A 980 kg underwater vehicle hangs from its crane by this one part, which tops a square aluminium column.

Datum: the centre of the column's top end, z up.
- Column: 100 x 100 mm outside, 88 mm square inside. Four 13.5 mm cross holes run athwartships, 25 mm fore and aft of centre, at 35 and 100 mm below the top.
- The shackle's pin, 25 mm, runs athwartships 147 mm forward and 145 mm up, over the centre of gravity. A pressed-in steel liner, 36 mm outside and 32 mm long, takes its wear.
- Between 57 and 82 mm up, the part passes a slot 120 mm wide in a plastic rack.
- Load: three times the weight, 28.8 kN, up to 30° off plumb in any direction.
- Salt water; four a year.

The pull acts 147 mm off the column, so the part is a short crane arm with a plug at its foot. I mill it in one piece from 6061-T6 plate. A weld would soften the alloy just where it bends.

The plug is 87.6 mm square, an easy fit in the 88 mm bore, and goes 160 mm down past both rows of bolts. With the pull leaning aft, the moment at the column's top is 14.4 kN x 145 mm + 25 kN x 147 mm = 5.8 kN m, or about 51 MPa in the solid plug.

From 60 mm up, the arm is thinned to 32 mm for the shackle's jaw. A sideways pull bends that step with about 46 MPa and twists it with some 35 MPa. Round the 36 mm seat a 45 mm radius leaves 27 mm of metal: 28.8 kN over two such sections is 17 MPa. A 20 mm fillet eases the corner where the arm leaves the column.

The model, in CadQuery:

```python
"""Lift eye. About the middle of the column's top, in which its spigot stands."""

import math
import cadquery as cq

BOTH = (-1, 1)
CLEAR = {3: 3.4, 4: 4.5, 5: 5.5, 6: 6.6, 8: 9, 10: 11, 12: 13.5, 16: 17.5}
LENGTH = 1750
MID = LENGTH / 2
COLUMN_W = 100
COLUMN_WALL = 6
COLUMN_TOP = 1600
COLUMN_PLAY = 0.4
PLUG_W = COLUMN_W - 2 * COLUMN_WALL - COLUMN_PLAY
CROSS_BOLT_PITCH = 50
EYE_Y = 728
EYE_Z = 1745
EYE_T = 32
EYE_R = 45
EYE_LINER_D = 36
EYE_SPIGOT_L = 160
EYE_NECK_H = 60
EYE_BOLT_Z = (1500, 1565)


def touch_angle(start, end):
    """The angle at which the outer tangent touches two circles (x, y, radius), listed anticlockwise."""
    (x0, y0, r0), (x1, y1, r1) = start, end
    return math.atan2(y1 - y0, x1 - x0) - math.acos((r0 - r1) / math.hypot(x1 - x0, y1 - y0))


def rim(circle, angle):
    """The point at an angle on a circle (x, y, radius)."""
    x, y, r = circle
    return (x + r * math.cos(angle), y + r * math.sin(angle))


def cross_bolts(*heights):
    """Pairs of bolts across the lift column."""
    return [(s * CROSS_BOLT_PITCH / 2, z) for z in heights for s in BOTH]


half, (y, z) = PLUG_W / 2, (EYE_Y - MID, EYE_Z - COLUMN_TOP)
head, low, high = (y, z, EYE_R), (0, 30, half), (0, 80, half)
upper = touch_angle(high, head)
lower = touch_angle(head, low)
neck_z = low[1] + half * (1 + math.cos(lower)) / math.sin(lower)  # where the lower flank meets the spigot

eye = (
    cq.Workplane("YZ")
    .moveTo(-half, -EYE_SPIGOT_L)
    .lineTo(half, -EYE_SPIGOT_L)
    .lineTo(half, high[1])
    .threePointArc(rim(high, upper / 2), rim(high, upper))
    .lineTo(*rim(head, upper))
    .threePointArc(rim(head, (upper + lower) / 2 + math.pi), rim(head, lower))
    .lineTo(-half, neck_z)
    .close()
    .extrude(half, both=True)
)
eye = eye.edges("|X and <Z").fillet(4)
eye = eye.edges(cq.selectors.NearestToPointSelector((0, -half, neck_z))).fillet(20)

# thinned for the shackle's jaw
jaw = (
    cq.Workplane("XY", origin=(0, y / 2, EYE_NECK_H))
    .pushPoints([(s * (EYE_T + half) / 2, 0) for s in BOTH])
    .box(half, 2 * -y, z, centered=(True, True, False))
)
eye = eye.cut(jaw)

side = cq.Workplane("YZ", origin=(half, 0, 0))
eye = eye.copyWorkplane(side).pushPoints([(y, z)]).hole(EYE_LINER_D)
eye = (
    eye.copyWorkplane(side)
    .pushPoints(cross_bolts(*[height - COLUMN_TOP for height in EYE_BOLT_Z]))
    .hole(CLEAR[12])
)

result = eye
```
